- It closes the gear room of a swinging link on a hand exoskeleton, and supports the inner end of the pivot at the link's tip.
- Datum: knuckle axis, x along the link, height from the link's rim toward the hand. All in mm.
- Link outline: hub radius 22.5, waist 27 wide, tip radius 14.5 about x = 57.6. M2 threads at (−7, ±12) and (26.4, ±10.4); M2 screws come through it at (44, ±10.6).
- At the knuckle it turns on an 8.94 mm steel journal, and a fixed cheek lies at height 1.8, out to radius 22.5 where the link swings. A PTFE washer, 18 across and 0.25 thick, lies between them round the journal.
- Tip pivot: a 4 mm pin at x = 57.6, with 150 N across it, shared with the link; it ends at height 6.5 in a 0.4 mm chamfer. On the pin turns a block of radius 14.5, from height 0.2 to 4.2, which leaves forward and upward.
- Grease inside, a patient's hand outside. Low mass.
- 400 a year.

At the hub there is room for a thin lid only, while the tip needs a second cheek so that the pivot pin is held at both ends. One piece of milled acetal does both and runs on the steel journal without a bush.

- The lid is 1.5 mm thick, which leaves 0.3 mm under the fixed cheek. Three 11 mm windows beneath that cheek save mass.
- Toward the tip it steps up to 6.5 mm. The slope starts 37 mm from the knuckle, 14.6 mm clear of the fixed cheek.
- Room for the block is 4.4 mm deep, with 0.2 mm on each face. Of the 2.1 mm left over the block, the bore's lead-in takes 0.3 and the pin's chamfer 0.4; half of 150 N on the other 1.4 mm is about 13 MPa, far below acetal's yield at some 60 MPa.
- Heads of the two screws near the tip would break into the slope, so these screws come from the link's side into threads in the step.

The model, in CadQuery:

```python
"""Link cover. It steps inward at the tip and forms the second cheek of the pivot there."""

import math
from itertools import accumulate
import cadquery as cq

RIGHT, LEFT = -1, 1
SIDES = (RIGHT, LEFT)
PITCH = {2: 0.4, 2.5: 0.45, 3: 0.5, 4: 0.7}
CLEAR = {2: 2.2, 2.5: 2.7, 3: 3.2, 4: 4.3}
SUNK_HEAD = 2.24
LEAD_IN = 0.3
MODULE = 0.8
SUN_TEETH, IDLER_TEETH, ROLL_TEETH = 18, 24, 30
HUB_R = 22.5
CREASE_R = 1.6
GAP = 0.3  # round the block at the tip
LINK_W = 27
TIP_R = 14.5
LINK_POSTS = list(accumulate(MODULE * (a + b) / 2 for a, b in ((SUN_TEETH, IDLER_TEETH), (IDLER_TEETH, IDLER_TEETH), (IDLER_TEETH, ROLL_TEETH))))
LINK_L = LINK_POSTS[-1]
HUB_SCREWS = [(-7, 12), (-7, -12)]
WAIST_SCREWS = [((LINK_POSTS[0] + LINK_POSTS[1]) / 2, side * 10.4) for side in SIDES]
TIP_SCREWS, TIP_TAP_DEPTH = [(44, 10.6), (44, -10.6)], 3.2
TIP_PIN_SLIP = 4.02
LID_WINDOWS, LID_WINDOW_D, LID_WINDOW_CIRCLE = (-73, 73, 180), 11, 15  # under the cheek
LID_T = 1.5
LID_H = 6.5
LID_RELIEF = 4.4
LID_STEP_R = 20.5
LID_HORN = 8.5
RAMP = 30  # the step leans by this from upright
SUN_HUB_D = 9


def polar(radius, angle, centre=(0, 0)):
    return centre[0] + radius * math.cos(math.radians(angle)), centre[1] + radius * math.sin(math.radians(angle))


LID_HOLES = [polar(LID_WINDOW_CIRCLE, angle) for angle in LID_WINDOWS]


def link_outline(height):
    return (
        cq.Workplane("XY")
        .circle(HUB_R)
        .extrude(height)
        .union(cq.Workplane("XY").center(LINK_L / 2, 0).rect(LINK_L, LINK_W).extrude(height))
        .union(cq.Workplane("XY").center(LINK_L, 0).circle(TIP_R).extrude(height))
        .edges("|Z")
        .edges(cq.selectors.BoxSelector((1, -HUB_R, -1), (LINK_L, HUB_R, height + 1)))
        .fillet(CREASE_R)
    )


def lid_relief():
    """The room in which the block turns under the lid's cheek; it ends square at the horns, so that no edge is a feather."""
    radius = TIP_R + GAP
    room = cq.Workplane("XY").center(LINK_L, 0).circle(radius).extrude(LID_RELIEF)
    square = (
        cq.Workplane("XY")
        .center(LINK_L - LID_HORN + 1.5 * radius, 0)
        .rect(3 * radius, 3 * radius)
        .extrude(LID_RELIEF)
    )
    return room.union(square)


step = cq.Solid.makeCone(
    LID_STEP_R,
    LID_STEP_R - (LID_H - LID_T) * math.tan(math.radians(RAMP)),
    LID_H - LID_T,
    pnt=cq.Vector(LINK_L, 0, LID_T),
)

lid = (
    cq.Workplane("XY")
    .box(4 * LINK_L, 4 * HUB_R, LID_T, centered=(True, True, False))
    .union(cq.Workplane(obj=step))
    .intersect(link_outline(LID_H))
    .cut(lid_relief())
)

# sun hub and tip pin, each with a lead-in from below
lid = (
    lid.copyWorkplane(cq.Workplane("YX"))
    .pushPoints([(0, 0)])
    .cskHole(SUN_HUB_D, SUN_HUB_D + 2 * LEAD_IN, 90)
    .copyWorkplane(cq.Workplane("YX", origin=(LINK_L, 0, LID_RELIEF)))
    .pushPoints([(0, 0)])
    .cskHole(TIP_PIN_SLIP, TIP_PIN_SLIP + 2 * LEAD_IN, 90)
)

# windows and sunk screws
lid = (
    lid.copyWorkplane(cq.Workplane("XY", origin=(0, 0, LID_T)))
    .pushPoints(LID_HOLES)
    .hole(LID_WINDOW_D)
    .copyWorkplane(cq.Workplane("XY", origin=(0, 0, LID_T)))
    .pushPoints(HUB_SCREWS + WAIST_SCREWS)
    .cskHole(CLEAR[2], 2 * SUNK_HEAD, 90)
)

# blind taps
lid = (
    lid.copyWorkplane(cq.Workplane("XY"))
    .pushPoints(TIP_SCREWS)
    .circle(2 / 2)
    .cutBlind(TIP_TAP_DEPTH)
    .copyWorkplane(cq.Workplane("XY"))
    .pushPoints(TIP_SCREWS)
    .circle((2 - PITCH[2]) / 2)
    .cutBlind(TIP_TAP_DEPTH + 1.6 * PITCH[2])
)

result = lid
```
